- Upper cover of a quadcopter's fuselage: keeps dew off the electronics and holds a power button. No flight loads.
- Datum: fuselage centre; y rearward, z up from the lower cover's rim.
- Rim half-widths: 35.5 mm at y -150, 81 from -94 to 92, 96.5 at 104, 49 at 172.
- Arm roots, 31 mm round at z 0, leave at (±83.3, -132.6), 34° forward, and (±101.9, 139.1), 35° rearward.
- M3 threads under a deck at z 17.5: (±85.3, -115.2), (±68, -140.9), (±86.4, 147.2), (±104.2, 121.8). M3 posts, tops at z 37.5: (±73, -60), (±73, -18).
- Nose frame 46 x 39, centred at z 4. Tallest unit: z 43.5 at y 134.
- Button barrel 16 mm at y 80; four lamps near y 118.
- Hand access over y -54 to 34, under a lid on 1 mm foam, held by 2.2 mm tapping screws at (±8, 44) and (0, -62).
- Folded pods, 69 mm round, stand at (±150.3, 112).
- -10 to 40 °C; 400 a year.

Nothing structural is asked, only a light cover with many fixed meeting points. At 400 a year a PC-ABS moulding repays a simple two-plate tool, so everything must draw straight up or down. The arm notches, 31.6 mm wide, and the nose notch therefore open at the rim, and the side walls have 1.5° of draft.

The wall is 2 mm. Twelve bosses reach down to the deck and posts. Their screw heads sit in 6.2 mm wells on floors of 1.5 to 1.6 mm, so short M3 screws clamp plastic directly onto metal and the roof isn't bent. Standing free, the eight deck bosses would be only 0.1 to 0.2 mm off the side walls round the arm roots, which would leave fins of steel too thin to last in the tool. A web 6 mm wide therefore joins each of these bosses to its side wall, as at the four post bosses.

A central spine rises to 58 mm, above the tallest unit. It carries the 30 x 88 mm access opening, a 16.2 mm button hole and four 3 mm lamp holes. A groove 0.7 mm deep round the opening squeezes the 1 mm foam by 30 %. The sprue mark can lie where the lid hides it. Eight 3.5 mm holes let warm air out, and can let drizzle in.

CAD program (CadQuery, mm):

```python
"""Top shell."""

import math
import cadquery as cq

ROTOR_X, ROTOR_Y = 334.5, 302
SWEEP = {-1: 34, 1: 35}  # front and rear arms, from the cross axis
SHOULDER_AT = {-1: 303, 1: 284}
CORNERS = [(1, -1), (-1, -1), (-1, 1), (1, 1)]
SIDES = (1, -1)
CLEAR = {1.6: 1.8, 2: 2.2, 2.5: 2.7, 3: 3.4, 4: 4.5, 5: 5.5}
WALL, DRAFT = 2, 1.5
NOSE_Y, TAIL_Y, BODY_HALF = -150, 172, 81
PLAN = [(35.5, NOSE_Y), (BODY_HALF, -94), (BODY_HALF, 92), (96.5, 104), (49, TAIL_Y)]
BROW_H = 44
ROOF_H = 51
SPINE_H = 58
RAMP_SLOPE, FACET_SLOPE, RIDGE_FALL = 0.17, 0.3, 0.08
NOSE_WEDGE = [(45, -110), (36, -52), (24, -40)]  # the spine widens toward the brow
SPINE_TOP, SPINE_END, ROOF_END = 23, 148, 163
WING_SCOOP, WING_FROM, WING_SLOPE = [(36, 22), (110, 22), (110, 190), (36, 190)], 40, 0.16
SIDE_SCOOP, SIDE_FROM, SIDE_SLOPE = [(95, -106), (66, -74), (59, -53), (52, 13), (95, 90)], 43, 0.27
WING_PANEL, WING_PANEL_H = [(79, 88), (57, 134), (41, 129), (49, 52)], 0.8
LOUVRE, LOUVRE_H = [(52, 7), (78, 53.5), (78, 61), (52, 14.5)], 1.5
ROOF_DIMPLES = [(s * 38.5, 57) for s in SIDES]
RAMP_PANEL = [(17, -122), (11, -81)]
PANEL_DEPTH = 0.6
SHOULDER_W, SHOULDER_H, SHOULDER_L = 22, 20.5, 38  # half sizes at its face, and its length
SHOULDER_FLARE, SHOULDER_RISE = 0.09, 0.17
SIDE_SCREWS = [(s * 73, y) for s in SIDES for y in (-60, -18)]
SIDE_VENTS = [(s * 74, 16 + 13 * k) for s in SIDES for k in range(4)]
BUTTON_Y, GAUGE_Y = 80, 118
GAUGE_LAMPS = [(4.6 * (k - 1.5), GAUGE_Y) for k in range(4)]
HATCH_SCREWS = [(-8, 44), (8, 44), (0, -62)]
HATCH_OPENING = (30, 88, -10)  # width, length, middle
GASKET_LIP = 1.5
GASKET_W = 2.5
GASKET_SEAT = 0.7
BEZEL_Z = 4
BEZEL_W = 46
BEZEL_H = 39
DECK_T = 1.52
BLOCK_H = 32
DECK_TOP = BLOCK_H / 2 + DECK_T
BLOCK_SPIGOT = 31
BLOCK_HOLE_Y = 15.5
SHELL_SCREW_X = -8
SHELL_SCREWS = [(SHELL_SCREW_X, s * BLOCK_HOLE_Y) for s in SIDES]
SHELL_POST_L = 20


def both_sides(half):
    return list(half) + [(-x, y) for x, y in reversed(half)]


def barrel(d, z0, z1, spots, draft=0):
    """Round bosses of diameter d at z0, which narrow toward z1 by the draft."""
    end = d - 2 * (z1 - z0) * math.tan(math.radians(draft))
    if draft:
        post = cq.Solid.makeCone(d / 2, end / 2, z1 - z0)
    else:
        post = cq.Solid.makeCylinder(d / 2, z1 - z0)
    return cq.Workplane("XY").workplane(offset=z0).pushPoints(spots).eachpoint(lambda loc: post.moved(loc))


def rounded_slab(w, h, radius, y, z0, z1):
    return (
        cq.Workplane("XY")
        .box(w, h, z1 - z0, centered=(True, True, False))
        .edges("|Z")
        .fillet(radius)
        .translate((0, y, z0))
    )


def prism(points, z0, z1, on="XY", draft=0, inset=0):
    """An outline extruded from z0 to z1, narrowing by the draft."""
    turning = sum(a[0] * b[1] - b[0] * a[1] for a, b in zip(points, points[1:] + points[:1]))
    base = cq.Workplane(on).workplane(offset=z0).polyline(points if turning > 0 else points[::-1]).close()
    if inset:
        base = base.offset2D(-inset, "intersection")
    if draft == 0 or (draft > 0 and z1 > z0):
        return base.extrude(z1 - z0, taper=draft)
    # a loft keeps the corners sharp where the prism widens
    start = base.val()
    end = start.offset2D(-abs(z1 - z0) * math.tan(math.radians(draft)), "intersection")[0]
    end = end.moved(cq.Location(base.plane.zDir * (z1 - z0)))
    return cq.Workplane(obj=cq.Solid.makeLoft([start, end]))


def trim(body, point, normal, inset=0):
    """Cuts away what lies beyond a plane."""
    way = cq.Vector(*normal).normalized()
    plane = cq.Plane(cq.Vector(*point) - way * inset, cq.Vector(0, 1, 0).cross(way), way)
    return body.cut(cq.Workplane(plane).box(1000, 1000, 1000, centered=(True, True, False)))


def shoulder_frame(sx, sy):
    """On an arm's axis at its shoulder, x outboard and z up."""
    heading = math.degrees(math.atan2(sy * math.sin(math.radians(SWEEP[sy])), sx * math.cos(math.radians(SWEEP[sy]))))
    return cq.Location((sx * ROTOR_X, sy * ROTOR_Y, 0), (0, 0, 1), heading) * cq.Location((-SHOULDER_AT[sy], 0, 0))


def block_holes(spots):
    """Where these holes of each shoulder block lie in the fuselage's plan."""
    return [(shoulder_frame(*c) * cq.Location((x, y, 0))).toTuple()[0][:2] for c in CORNERS for x, y in spots]


def shoulder(inset):
    """The upper half of the box round an arm's root."""
    flare = SHOULDER_W + SHOULDER_L * SHOULDER_FLARE
    points = [(0, -SHOULDER_W), (0, SHOULDER_W), (-SHOULDER_L, flare), (-SHOULDER_L, -flare)]
    box = prism(points, 0, 30, draft=DRAFT, inset=inset)
    box = trim(box, (0, 0, SHOULDER_H), (SHOULDER_RISE, 0, 1), inset)
    if not inset:
        box = box.edges().filter(lambda e: e.Center().z > 1 and e.Center().x > 2 - SHOULDER_L).fillet(2)
    return box


def scoop(points, start, slope, side, inset=0):
    """A sunk field of the roof, whose floor falls outward from x = start."""
    field = prism([(side * x, y) for x, y in points], ROOF_H - 25, ROOF_H + 10, draft=-6, inset=-inset)
    return trim(field, (side * start, 0, ROOF_H), (-side * slope, 0, -1), -inset)


def roof_panel(points, start, slope, side, height, bevel):
    """A raised panel with a bevelled rim, on the floor of such a field."""
    floor = cq.Plane((side * start, 0, ROOF_H), (1, 0, -side * slope), (side * slope, 0, 1))
    flat = [(side * (x - start) * math.hypot(1, slope), y) for x, y in points]
    return prism(flat, -0.1, height, on=floor, draft=bevel)


def nose_ramp(body, inset, brow):
    """The ramp from the brow up to the hatch, and the facets that fall away from its two ridges."""
    corner = PLAN[0][0] - 0.6
    closing = (corner - SPINE_TOP) * RAMP_SLOPE / (SPINE_H - BROW_H)
    body = trim(body, (0, brow, BROW_H), (0, -RAMP_SLOPE, 1), inset)
    for side in SIDES:
        normal = (side * RIDGE_FALL, RIDGE_FALL * closing - RAMP_SLOPE, 1)
        body = trim(body, (side * corner, brow, BROW_H), normal, inset)
    return body


def top_hull(inset):
    (nose_x, _), (side_x, side_y) = PLAN[:2]
    facet = cq.Vector(side_y - NOSE_Y, nose_x - side_x, 0).normalized() * FACET_SLOPE
    brow = NOSE_Y + BROW_H * math.tan(math.radians(DRAFT))
    hull = prism(both_sides(PLAN), 0, ROOF_H - inset, draft=DRAFT, inset=inset)
    if not inset:
        hull = hull.edges().filter(lambda e: 1 < e.Center().z < ROOF_H - 1).fillet(3)
    for side in SIDES:
        hull = trim(hull, (side * (nose_x - 0.6), brow, BROW_H), (side * facet.x, facet.y, 1), inset)
    hull = nose_ramp(hull, inset, brow)
    hull = trim(hull, (0, ROOF_END, ROOF_H), (0, 0.7, 1), inset)
    hull = hull.union(spine(inset, brow))
    for side in SIDES:
        hull = hull.cut(scoop(WING_SCOOP, WING_FROM, WING_SLOPE, side, inset))
        hull = hull.cut(scoop(SIDE_SCOOP, SIDE_FROM, SIDE_SLOPE, side, inset))
    box = shoulder(inset).val()
    for corner in CORNERS:
        hull = hull.union(box.moved(shoulder_frame(*corner)))
    return hull


def spine(inset, brow):
    foot = ROOF_H - 6
    section = both_sides([(SPINE_TOP + SPINE_H - foot, foot), (SPINE_TOP, SPINE_H)])
    ridge = prism(section, -ROOF_END, 125, on="XZ", inset=inset)
    ridge = ridge.union(prism(both_sides(NOSE_WEDGE), foot, SPINE_H - inset, draft=25, inset=inset))
    ridge = nose_ramp(ridge, inset, brow)
    return trim(ridge, (0, SPINE_END, SPINE_H), (0, 0.6, 1), inset)


def bezel_notch():
    """Widest at the seam, for draft."""
    w, low, high = BEZEL_W / 2 + 0.2, BEZEL_Z - BEZEL_H / 2 - 0.2, BEZEL_Z + BEZEL_H / 2 + 0.2
    half = [(w - 5, low), (w, low + 5), (w + 0.3, 0), (w, high - 5), (w - 5, high)]
    return prism(both_sides(half), -NOSE_Y - 5, -NOSE_Y + 1, on="XZ")


def gasket_groove(play=0):
    w, l, y = HATCH_OPENING
    outer, inner = [
        rounded_slab(w + 2 * out, l + 2 * out, 4 + out, y, SPINE_H - GASKET_SEAT, SPINE_H)
        for out in (GASKET_LIP + GASKET_W + play, GASKET_LIP - play)
    ]
    return outer.cut(inner)


def top_shell_skin():
    """The top shell's outside, with all that is sunk into it."""
    seat = DECK_TOP + SHELL_POST_L + 1.5
    skin = top_hull(0)
    for side in SIDES:
        skin = skin.union(roof_panel(WING_PANEL, WING_FROM, WING_SLOPE, side, WING_PANEL_H, 70))
        skin = skin.union(roof_panel(LOUVRE, SIDE_FROM, SIDE_SLOPE, side, LOUVRE_H, 25))
        guard = [(side * x, y) for x, y in ((27.5, -52), (32, -52), (32, -2), (27.5, 6))]
        skin = skin.union(prism(guard, ROOF_H - 1, ROOF_H + 3.5, draft=12))  # hatch guards
    ramp = cq.Plane((0, NOSE_Y + BROW_H * math.tan(math.radians(DRAFT)), BROW_H), (1, 0, 0), (0, -RAMP_SLOPE, 1))
    ramp_panel = both_sides([(x, y - NOSE_Y) for x, y in RAMP_PANEL])
    return (
        skin.cut(prism(ramp_panel, 1, -PANEL_DEPTH, on=ramp, draft=30))
        .cut(rounded_slab(36, 16, 2, GAUGE_Y, SPINE_H - 0.4, SPINE_H + 1))
        .cut(barrel(6.2, DECK_TOP + 1.6, 30, block_holes(SHELL_SCREWS), draft=-1))
        .cut(barrel(CLEAR[3], DECK_TOP, 30, block_holes(SHELL_SCREWS)))
        .cut(barrel(6.2, seat, ROOF_H, SIDE_SCREWS, draft=-1))
        .cut(barrel(CLEAR[3], seat - 1.5, ROOF_H, SIDE_SCREWS))
        .cut(barrel(3.5, 36, ROOF_H, SIDE_VENTS, draft=-1))
        .cut(barrel(2, ROOF_H - PANEL_DEPTH, ROOF_H, ROOF_DIMPLES))
        .cut(barrel(3, SPINE_H - WALL, SPINE_H, GAUGE_LAMPS))
        .cut(barrel(16.2, SPINE_H - WALL, SPINE_H, [(0, BUTTON_Y)]))
        .cut(barrel(1.7, SPINE_H - 6, SPINE_H, HATCH_SCREWS))
        .cut(rounded_slab(*HATCH_OPENING[:2], 4, HATCH_OPENING[2], SPINE_H - WALL, SPINE_H))
        .cut(gasket_groove(0.3))
    )


def top_shell_room():
    """The room under the top shell, less its bosses"""
    square = [(-3, -3), (3, -3), (3, 3), (-3, 3)]
    room = top_hull(WALL)
    room = room.cut(barrel(9, DECK_TOP, 26, block_holes(SHELL_SCREWS), draft=-1))
    web = prism(square, DECK_TOP, 26, draft=-1).val()
    for corner in CORNERS:  # webs to the side walls, where the tool's steel would be too thin
        for x, y in SHELL_SCREWS:
            room = room.cut(web.moved(shoulder_frame(*corner) * cq.Location((x, y + math.copysign(4.5, y), 0))))
    room = room.cut(barrel(9.2, DECK_TOP + SHELL_POST_L, ROOF_H, SIDE_SCREWS, draft=-1))
    web = prism(square, DECK_TOP + SHELL_POST_L, ROOF_H, draft=-1).val()
    for x, y in SIDE_SCREWS:
        room = room.cut(web.moved(cq.Location((x + math.copysign(4.5, x), y, 0))))
    return room.cut(barrel(4.6, SPINE_H - 6, SPINE_H, HATCH_SCREWS, draft=-1))


shell = top_shell_skin().cut(top_shell_room())

# the notches that open downward
arm_notch = cq.Workplane("YZ").workplane(offset=-WALL - 1).circle((BLOCK_SPIGOT + 0.6) / 2).extrude(WALL + 2).val()
for corner in CORNERS:
    shell = shell.cut(arm_notch.moved(shoulder_frame(*corner)))
shell = shell.cut(bezel_notch())

result = shell
```
